The controls of a vacuum lifter sit beside its frame on this part, which also shields them from above and from the right. Measure outward from the outer rear edge of the frame's side tube, up from the frame's middle, and forward. The tube's rear face has M4 threads 12.5 mm inboard, at heights 82 and 10. A 40 mm square valve body, its outer side 118.5 mm out, has M5 threads there at heights -10 and 30, 42.5 forward, and a pipe fitting of 9.7 mm at height 55, 52.5 forward. A gauge block needs M5 screws 67.5 out, at heights -37 and -23. One 9.5 mm hose and two cable pairs enter from behind. Posts on the right wall, behind the valve, carry a switch: one 6.4 forward at height -38.1, the other 16.6 forward at -15.9; three electric blocks need M3 screws. The removable front panel lies 89.5 forward and screws to the right side at heights 85 and -10, 77.5 forward. Outdoor use; 600 a year.

Everything hangs on two faces at right angles, so a bent sheet suits it: 5052-H32 aluminium, 2 mm thick. The back lies on the tube's rear face. One flange forms the right wall, which carries the valve and the switch, and another forms the roof. The corner between them stays open, so neither bend tears the other. The underside is open too, for the valve's handle and for water to drain.

Both flanges end 5 mm short of the front panel's outside, clear of its bend. At the lower right the back drops to height -44, far enough for the gauge block's screws; the rest ends at -25.

A 28 mm hole takes the hose's grommet, and two of 10 mm take those of the cables. Clinch nuts in the right wall hold the panel. One of the holes for the switch posts lies close to the bend and would distort, so both are drilled after bending.

The model, in CadQuery:

```python
"""Control base.

The part's x runs outward from the tube's outer edge, y up from the frame's middle, and z forward from the back's rear face, 2 mm behind the tube's.
Places are first given with x from the frame's middle and depth from 44.5 mm behind the tube's rear face; BOX_BASE_AT shifts them.
"""

import cadquery as cq

LEAD_IN = 0.5
M3_CLEAR, M4_CLEAR, M5_CLEAR = 3.4, 4.5, 5.5
PIPE_EIGHTH_CLEAR = 11
CLINCH_HOLE, STANDOFF_HOLE = 5.4, 4.2

FRAME_HALF, FRAME_REAR = 190.5, 44.5
SHEET_T = 2
BEND_RATIO = 1.25
BOX_X = (168, 311)
BOX_TOP = 110
BOX_BOTTOM = -25
BOX_APRON = -44
BOX_FRONT = 134
BOX_REAR, APRON_X, BOX_ROOF_X = FRAME_REAR - SHEET_T, 238, (197, 304)
BOX_BASE_SCREWS = [(178, h) for h in (82, 10)]
BOX_LIP_SCREWS = [(h, 122) for h in (85, -10)]
BREAKER = (232, 88)
BREAKER_EARS = 19
STRIP = (228, -6)
STRIP_EARS = 25
PANEL_SOCKET = (243, 16)
SOCKET_EARS = 21
VALVE_Y, VALVE_Z = -58, 97
VALVE_TRAVEL, PAD_PORT = 14, 113
TANK_PORT_Z = PAD_PORT - VALVE_TRAVEL
VALVE_SCREWS = [(VALVE_Y + z, VALVE_Z - 10) for z in (48, 88)]
SWITCH_HOLES = [(-11.1, -5.1), (11.1, 5.1)]  # V3 micro switch
SWITCH_Y, SWITCH_Z = -27, 56
DIAL = (258, -71)
TEE_SCREWS_Y = (34, 48)
HOSE_GROMMET_HOLE, WIRE_GROMMET_HOLE = 28, 10  # in the control base
HOSE_ENTRY, SUPPLY_ENTRY, MOTOR_ENTRY = (218, VALVE_Y + TANK_PORT_Z), (203, 68), (203, 14)


def flange(plane, origin, edge, length, height):
    """A flange that rises from a sheet on z = 0, with its outside at edge."""
    root = edge - SHEET_T / 2 - (BEND_RATIO + 2) * SHEET_T
    return (
        cq.Workplane(plane, origin=origin)
        .moveTo(root, 0)
        .lineTo(edge - BEND_ZONE, 0)
        .tangentArcPoint((edge, BEND_ZONE), relative=False)
        .lineTo(edge, height)
        .lineTo(edge - SHEET_T, height)
        .lineTo(edge - SHEET_T, BEND_ZONE)
        .tangentArcPoint((edge - BEND_ZONE, SHEET_T), relative=False)
        .lineTo(root, SHEET_T)
        .close()
        .extrude(length)
    )


def pierce(sheet, points, d):
    return sheet.pushPoints(points).circle(d / 2).extrude(SHEET_T)


BEND_ZONE = (BEND_RATIO + 1) * SHEET_T
BOX_BASE_AT = cq.Vector(FRAME_HALF, 0, BOX_REAR)
SWITCH_POST_HOLES = [(SWITCH_Y + h, SWITCH_Z + d) for h, d in SWITCH_HOLES]
BLOCK_SCREWS = [
    (x + side * ears, y)
    for (x, y), ears in ((BREAKER, BREAKER_EARS), (STRIP, STRIP_EARS), (PANEL_SOCKET, SOCKET_EARS))
    for side in (1, -1)
]
TEE_SCREWS = [(DIAL[0], DIAL[1] + y) for y in TEE_SCREWS_Y]

left, right, apron, roof = BOX_X[0] - FRAME_HALF, BOX_X[1] - FRAME_HALF, APRON_X - FRAME_HALF, [x - FRAME_HALF for x in BOX_ROOF_X]
height, flat_x, flat_y = BOX_FRONT - BOX_REAR - BEND_ZONE - LEAD_IN, right - BEND_ZONE, BOX_TOP - BEND_ZONE

base = (
    cq.Workplane("XY")
    .polyline([
        (left, BOX_BOTTOM),
        (apron - BOX_BOTTOM + BOX_APRON, BOX_BOTTOM),
        (apron, BOX_APRON),
        (flat_x, BOX_APRON),
        (flat_x, flat_y),
        (left, flat_y),
    ])
    .close()
    .extrude(SHEET_T)
    .union(flange("XZ", (0, flat_y, 0), right, flat_y - BOX_APRON, height))
    .union(flange("YZ", (roof[0], 0, 0), BOX_TOP, roof[1] - roof[0], height))
)

# Holes in the back, placed by x and y
back = cq.Workplane("XY", origin=cq.Vector(0, 0, BOX_REAR) - BOX_BASE_AT)
for points, d in (
    (BOX_BASE_SCREWS, M4_CLEAR),
    (TEE_SCREWS, M5_CLEAR),
    (BLOCK_SCREWS, M3_CLEAR),
    ([HOSE_ENTRY], HOSE_GROMMET_HOLE),
    ([SUPPLY_ENTRY, MOTOR_ENTRY], WIRE_GROMMET_HOLE),
):
    base = base.cut(pierce(back, points, d))

# Holes in the right flange, placed by y and depth
side_sheet = cq.Workplane("YZ", origin=cq.Vector(BOX_X[1] - SHEET_T, 0, 0) - BOX_BASE_AT)
for points, d in (
    (VALVE_SCREWS, M5_CLEAR),
    (BOX_LIP_SCREWS, CLINCH_HOLE),
    (SWITCH_POST_HOLES, STANDOFF_HOLE),
    ([(VALVE_Y + PAD_PORT, VALVE_Z)], PIPE_EIGHTH_CLEAR),
):
    base = base.cut(pierce(side_sheet, points, d))

result = base
```
